To load filament into a 3D printer, the user turns the feeder's motor by hand. You design what they hold.

- The shaft is 5 mm in diameter with a flat 2 mm from its axis. It stands 7 mm out of the feeder's cover.
- Pushing filament by hand takes up to 60 N at a 4 mm radius, so 0.24 N m.
- A wiring box stands 24 mm to the right of the axis, as deep as you are likely to go; keep clear of it.
- The printer also turns the shaft while it works, at up to about 100 turns a minute, so users should see it turning, and it must not rub on the cover.
- It must come off with a small key, because the feeder opens behind it.
- 400 a year, at room temperature.

0.24 N m at a 20.5 mm radius takes 12 N from the fingers, which is comfortable, and a 41 mm wheel stays 3.5 mm clear of the wiring box. It is printed solid in PETG, lying on its outer face.

The bore has a flat like the shaft's, so the torque doesn't hang on a screw. An M2 set screw in a small block beside the hub bears on the flat and only keeps the wheel from sliding off. It cuts its own thread in a 1.6 mm hole.

The bore is 6 mm deep with a closed end, so the wheel stops 1 mm off the cover. The rim begins 3 mm further out than the hub. Through that space the key reaches the set screw from the side.

Five curved spokes, 2.2 mm wide, join the 9.2 mm hub to a 2.4 mm rim. Their openings make it plain when the wheel turns.

CAD program (CadQuery, mm):

```python
"""Hand wheel."""

from math import cos, radians, sin
import cadquery as cq

PILOT = {2: 1.6, 2.2: 1.8, 2.9: 2.3}  # for thread-forming screws
SHAFT_D = 5
SHAFT_FLAT = 2
WHEEL_D, WHEEL_T, WHEEL_SPOKES, WHEEL_NECK, WHEEL_SCREW = 41, 5, 5, 3, 1.8


def block(x, y, z):
    """A box between limits."""
    return cq.Workplane("XY", origin=(x[0], y[0], z[0])).box(
        x[1] - x[0], y[1] - y[0], z[1] - z[0], centered=False
    )


def polar(r, angle):
    return r * cos(radians(angle)), r * sin(radians(angle))


def make_hand_wheel():
    r, hub = WHEEL_D / 2, 4.6
    wheel = cq.Workplane("XY", origin=(0, 0, WHEEL_NECK)).circle(r).circle(r - 2.4).extrude(WHEEL_T)
    for i in range(WHEEL_SPOKES):
        turn = 360 / WHEEL_SPOKES * (i + 0.5)
        spoke = (
            cq.Workplane("XY", origin=(0, 0, WHEEL_NECK))
            .moveTo(*polar(3, turn + 50))
            .threePointArc(polar(11, turn + 57), polar(r - 1.3, turn + 83))
            .offset2D(2.2 / 2)
            .extrude(WHEEL_T)
        )
        wheel = wheel.union(spoke)
    wheel = wheel.union(cq.Workplane("XY").circle(hub).extrude(WHEEL_NECK + WHEEL_T))
    wheel = wheel.union(block((0, SHAFT_FLAT + 4), (-2.4, 2.4), (0, WHEEL_NECK + 1)))  # for its set screw

    flat = SHAFT_FLAT + 0.05
    bore = (
        cq.Workplane("XY")
        .circle((SHAFT_D + 0.1) / 2)
        .extrude(WHEEL_T + 1)
        .cut(block((flat, flat + 2), (-SHAFT_D / 2, SHAFT_D / 2), (0, WHEEL_T + 1)))
    )
    screw = cq.Workplane("YZ").center(0, WHEEL_SCREW).circle(PILOT[2] / 2).extrude(7)
    return wheel.cut(bore).cut(screw)


result = make_hand_wheel()
```
